Coolant is poured into a circulator from above, through the cabinet's top cover, into a tank well below it. This part is the passage, 1,000 a year.

Datum is the upper face of a 4 mm stainless 304 plate on the tank, which has a 46 mm hole. The top cover's upper face is 110.3 mm higher, with a 52 mm hole on the same axis. A rubber V-ring for a 50 mm shaft sits round the passage under the cover and keeps spills out of the cabinet.

A push-in cap closes the top. Its head is 60 mm in diameter and must rest on this part, not on the cover. Its plug is 45.6 mm in diameter and 14 mm long. An O-ring of 3 mm section lies 8 mm below the head in a groove of 40.6 mm diameter, and wants about 10% squeeze.

The bath may be at −20 °C in a room at 30 °C. Coolants are glycol-water and ethanol.

The part is a straight tube turned from 304, welded to the plate and passivated. Turning suits it because both surfaces seal: the O-ring inside and the V-ring outside.

The bore is 46 mm, level with the plate's hole. It leaves the O-ring (46 − 40.6) / 2 = 2.7 mm of room, a squeeze of 10%. At the rim the bore opens by 0.8 mm a side over 2 mm of depth, so the ring slides in without being cut.

Outside it is 50 mm, as the V-ring needs, and passes the cover's hole with 1 mm all round. At 113.3 mm high, the rim stands 3 mm above the cover and the cap's head lands on it first.

The 2 mm wall also keeps the heat leak small. Its section is π × 48 × 2 = 302 mm², so at 15 W/mK and 50 K it conducts about 2 W.

The part in FreeCAD (millimetres):

```python
"""Filler neck."""

import FreeCAD as App
import Part
from FreeCAD import Vector

PLATE = 4
DECK_Z = 210
FOAM = 15
TANK_H = 135
TANK_Z = DECK_Z + FOAM
LID_Z = TANK_Z + TANK_H + PLATE
NECK_D = 50
NECK_BORE = 46
NECK_TOP = 483
NECK_LEAD = (0.8, 2)
GASKET_T = 2
GASKET_SQUEEZE = 0.3
PLATE_Z = LID_Z + GASKET_T - GASKET_SQUEEZE
PLATE_TOP = PLATE_Z + PLATE


def turned(profile):
    """A solid of revolution from (radius, z) corners."""
    points = [Vector(x, 0, z) for x, z in profile]
    face = Part.Face(Part.makePolygon(points + points[:1]))
    return face.revolve(Vector(0, 0, 0), Vector(0, 0, 1), 360)


r, bore, high = NECK_D / 2, NECK_BORE / 2, NECK_TOP - PLATE_TOP

result = turned([(bore, 0), (r, 0), (r, high), (bore + NECK_LEAD[0], high), (bore, high - NECK_LEAD[1])])
Part.show(result)
```
